The sideways hip joint of a walking trainer has a hub with a 32 mm bore, which swings through 25° on a fixed 20 mm axle. From the hub's front face, two bearings end at 15.5 mm and a third begins at 48.5 mm. Something must keep the outer rings at that distance and pass 200 N of end load between them, without touching the axle or the inner rings, which are 23.8 mm across. We need 60 a year for indoor use.

The job is a plain sleeve between two outer rings. Its length is the gap itself, 33 mm, and its ends are faced square so that the rings are not tilted.

The outside is 31.9 mm, 0.1 mm under the hub's bore, so it slides in by hand and leaves the centring to the bearings. The bore is 28.5 mm. That clears the 23.8 mm inner rings by 2.35 mm all round and leaves a 1.7 mm wall. The wall's section is about 161 mm², so 200 N presses it with 1.2 MPa. Strength decides nothing here, and 6061 is light and turns easily.

Small outer chamfers at both ends lead it into the hub and keep burrs off the rings. It has no holes or grooves, so the lathe makes all of it.

The part in CadQuery (millimetres):

```python
"""Bearing spacer. z runs backward from its front end, which lies 15.5 mm behind the hub's front face."""

import cadquery as cq

LEAD = 0.4  # lead-in chamfers
BEARINGS = {686: (6, 8.2, 13, 5), 6804: (20, 23.8, 32, 7), 71803: (17, 19.9, 26, 5), 71901: (12, 15.8, 24, 6)}  # bore, inner ring, outside, width
SPACER_L = 33

HUB_BORE = 28.5  # clears the bearings' inner rings

result = (
    cq.Workplane("XY")
    .circle((BEARINGS[6804][2] - 0.1) / 2)
    .extrude(SPACER_L)
    .edges("%CIRCLE")
    .chamfer(LEAD)
    .faces(">Z")
    .workplane()
    .hole(HUB_BORE)
)
```
